The curved front of a blood-processing machine has a drop-shaped opening through which staff glimpse the spinning chamber. Design the clear pane behind it.

- Opening: an arc of 15.6 mm radius above and one of 5.3 mm below, centres 94.8 mm apart, joined by tangents.
- The pane sits on a raised seat on the wall's inner face, up to 1 mm proud of it and 6 mm larger than the opening all round. The seat's face is part of a cylinder of 75.4 mm radius, 1.8° from upright, seen from inside.
- A perforated steel screen, 0.5 mm thick and curved to that face, lies between the seat and the pane. The pane is glued to it.
- It must stop fingers and splashes, survive knocks, and bear daily wiping with alcohol.
- 200 a year.

Knocks rule out glass and favour polycarbonate. The curve runs one way only, so flat sheet can be cut to outline and rolled, and no mould is needed.

The outline is the opening enlarged by 5 mm all round: radii of 20.6 and 10.3 mm, about 126 mm high overall. That leaves a 5 mm band for glue and 1 mm of bare seat all round. The seat has no rim to locate the pane, so that margin is kept even by eye during gluing.

The outer face has a radius of 75.4 − 0.5 = 74.9 mm, so it lies flat on the screen and the glue film stays even.

The sheet is 1.5 mm thick. It is rolled warm: sprung in cold, its surface would hold 2,300 × 1.5 / (2 × 74) = 23 MPa for life, and polycarbonate under such stress can craze when wiped with alcohol. The pane has no holes or clips, which would start cracks and trap dirt.

The model, in CadQuery:

```python
"""Window pane."""

import math
import cadquery as cq

WINDOW_TOP, WINDOW_FOOT = (257.5, 15.6), (162.7, 5.3)  # z, radius
PANE_R = 75.4
PANE_T = 1.5
PANE_LAP = 5


def polar(r, degrees):
    return r * math.cos(math.radians(degrees)), r * math.sin(math.radians(degrees))


def teardrop(plane, grow=0.0):
    (z0, r0), (z1, r1) = WINDOW_TOP, WINDOW_FOOT
    r0, r1 = r0 + grow, r1 + grow
    lean = math.degrees(math.asin((r0 - r1) / (z0 - z1)))
    (ax, az), (bx, bz) = polar(r0, -lean), polar(r1, -lean)
    return (
        plane.moveTo(ax, z0 + az)
        .threePointArc((0, z0 + r0), (-ax, z0 + az))
        .lineTo(-bx, z1 + bz)
        .threePointArc((0, z1 - r1), (bx, z1 + bz))
        .close()
    )


def pane_outline():
    return teardrop(cq.Workplane("XZ", origin=(0, 0, -WINDOW_TOP[0])), PANE_LAP)


SCREEN_T = 0.5
radius = PANE_R - SCREEN_T
t = PANE_T

plate = (
    cq.Workplane("XY", origin=(0, PANE_R, -40))
    .circle(radius)
    .circle(radius - t)
    .extrude(160 / 2, both=True)
    .intersect(pane_outline().extrude(12, both=True))
)

result = plate
```
